A rubber dust cover closes the rear of a floating robot spindle, and this ring holds the cover's rim. The datum is the flat web in the rear cover, on which the rim lies.

The rear cover has an M115 x 1 internal thread from 1.5 to 5 mm out from the web, where its outer face lies. The rim is 1 mm thick and 110.5 across, and must be squeezed to 0.8. On its outer side it carries a bead 1.4 wide and 1.2 high, at a mean radius of 54.55. The rubber wall inside the rim is 104.6 across and rises 4.8 from the web. It must stay free to roll as the spindle tilts.

Nothing may stand beyond the cover's outer face. Fitters change the rubber in their own workshop, in abrasive dust. We build 200 spindles a year, with one ring each.

The squeeze on the rubber should not depend on the fitter's hand. The ring therefore lands metal to metal on the web, and a 0.8 mm recess, 111.2 across, sets the rim's thickness. A groove 2.1 wide and 1.2 deep takes the bead, so the rim cannot creep inwards.

An M115 x 1 thread on the outside needs no screws through the narrow band. The 105 bore leaves 0.2 mm round the rubber wall, and the ring is 5 mm long, flush with the cover. Four 2.5 mm holes, 2 deep, take a pin spanner; 1 mm of metal remains between them and the bead's groove.

It is turned and threaded from 6061-T6 tube, for low weight, and black anodised against the dust. The spanner holes follow on the mill.

CAD program (CadQuery, mm):

```python
"""Rear retaining ring."""

import cadquery as cq

EDGE, LEAD = 0.3, 0.5  # broken edge, lead-in chamfer
FINE = 1
GLAND_W = 2.1
REAR_COVER_L = 7
REAR_THREAD, REAR_RETAINER_ID = 115, 105  # the bore is this wide because the tilting spindle swings 4.3 to each side there
REAR_WEB = 2
RIM_SET = 0.8
BEAD_H = 1.2
REAR_BEAD_R = 54.55
SPANNER_D, SPANNER_DEEP, SPANNER_HOLES = 2.5, 2, 4
REAR_RETAINER_L = REAR_COVER_L - REAR_WEB
RIM_SEAT_D = 2 * REAR_BEAD_R + GLAND_W
SPANNER_R = (REAR_RETAINER_ID + REAR_THREAD - FINE) / 4

# The half section (radius, z), with its corners chamfered.
section = [
    (REAR_THREAD / 2 - LEAD, 0),
    (REAR_THREAD / 2, LEAD),
    (REAR_THREAD / 2, REAR_RETAINER_L - LEAD),
    (REAR_THREAD / 2 - LEAD, REAR_RETAINER_L),
    (REAR_RETAINER_ID / 2 + EDGE, REAR_RETAINER_L),
    (REAR_RETAINER_ID / 2, REAR_RETAINER_L - EDGE),
    (REAR_RETAINER_ID / 2, RIM_SET + EDGE),
    (REAR_RETAINER_ID / 2 + EDGE, RIM_SET),
    (RIM_SEAT_D / 2, RIM_SET),
    (RIM_SEAT_D / 2, EDGE),
    (RIM_SEAT_D / 2 + EDGE, 0),
]

# The groove in the end face, about its middle radius, from the rim seat toward the rear.
groove = (
    cq.Workplane("XZ")
    .moveTo(REAR_BEAD_R, RIM_SET + BEAD_H / 2)
    .rect(GLAND_W, BEAD_H)
    .revolve(360, (0, 0), (0, 1))
)

ring = (
    cq.Workplane("XZ")
    .polyline(section)
    .close()
    .revolve(360, (0, 0), (0, 1))
    .cut(groove)
    .copyWorkplane(cq.Workplane("XY", origin=(0, 0, REAR_RETAINER_L)))
    .polarArray(SPANNER_R, 45, 360, SPANNER_HOLES)
    .hole(SPANNER_D, SPANNER_DEEP)
)

result = ring
```
